- Holds a turning hub in its two bearings from below.
- Datum: the lower face of the lower bearing's inner ring, 80 mm inside and about 86.4 mm outside. The outer ring stands still.
- The hub ends 0.5 mm above the datum. Its end face is 80 mm outside and 60 mm inside, with six M4 threads, 10 mm deep, on a 70 mm circle.
- Round the ring there is a fixed opening of 94 mm, 7 mm deep.
- A 55 mm yoke slides up through the middle.
- Upward push on the hub: 130 N, when a latch inside it lets go.
- One per robot, 60 a year.

The ring must pull on the inner bearing ring and touch nothing that stands still. At 86 mm it bears on the inner ring's face and stays off the outer one, with 4 mm to the fixed opening. The hub ends 0.5 mm short, so the screws load the bearing and not the hub's end.

The 59 mm bore leaves the yoke 2 mm all round. Six countersunk M4 screws keep the underside flat. The heads sink 2.2 mm into a thickness of 4 mm, which leaves 1.8 mm under them, ample for 130 N shared by six. Tightening loads the ring far more, as the screws pull about 6 mm inside the bearing's face. At 0.5 Nm each screw pulls some 625 N, 3750 N in all. That bends the ring by about 0.3 mm at its bore, within the gap of 0.5 mm, and stresses it to about 120 MPa, against a yield of 276 MPa. The usual 3 Nm would press it against the hub's end, so the screws get 0.5 Nm and medium threadlocker. Screws of 12 mm then reach about 7.5 mm into the hub.

It is turned and parted from 6061 tube, which wastes little metal on a ring of this shape.

The part in FreeCAD (millimetres):

```python
"""Clamp ring, drawn upside down: z = 0 is the datum, where it bears on the inner ring, and +z points down to the screw heads."""

from math import cos, radians, sin

import FreeCAD as App
import Part
from FreeCAD import Vector

CLEARANCE = {3: 3.4, 4: 4.5, 5: 5.5, 6: 6.6, 8: 9}
SUNK_HEAD = {3: 6.72, 4: 8.96, 5: 11.2}
HUB_SHOULDER_D = 86
HOLLOW_BORE = 60
CLAMP_T = 4
CLAMP_PCD = 70


def polar(radius, angle):
    return radius * cos(radians(angle)), radius * sin(radians(angle))


def circle_of(pcd, count, start=0):
    return [polar(pcd / 2, start + 360 * i / count) for i in range(count)]


CLAMP_SCREWS = circle_of(CLAMP_PCD, 6)


def drilled(shape, points, z, diameter, depth, lead_in=0):
    shape = shape.cut([Part.makeCylinder(diameter / 2, depth, Vector(x, y, z - depth)) for x, y in points])
    if lead_in:
        shape = shape.cut([
            Part.makeCone(diameter / 2, diameter / 2 + lead_in, lead_in, Vector(x, y, z - lead_in))
            for x, y in points
        ])
    return shape


def countersunk(shape, points, z, size, depth):
    return drilled(shape, points, z, CLEARANCE[size], depth, (SUNK_HEAD[size] - CLEARANCE[size]) / 2)


def make_clamp_ring():
    ring = Part.makeCylinder(HUB_SHOULDER_D / 2, CLAMP_T)
    ring = ring.cut(Part.makeCylinder((HOLLOW_BORE - 1) / 2, CLAMP_T))
    ring = ring.makeChamfer(0.3, [e for e in ring.Edges if isinstance(e.Curve, Part.Circle)])
    return countersunk(ring, CLAMP_SCREWS, CLAMP_T, 4, CLAMP_T).removeSplitter()


result = make_clamp_ring()
Part.show(result)
```
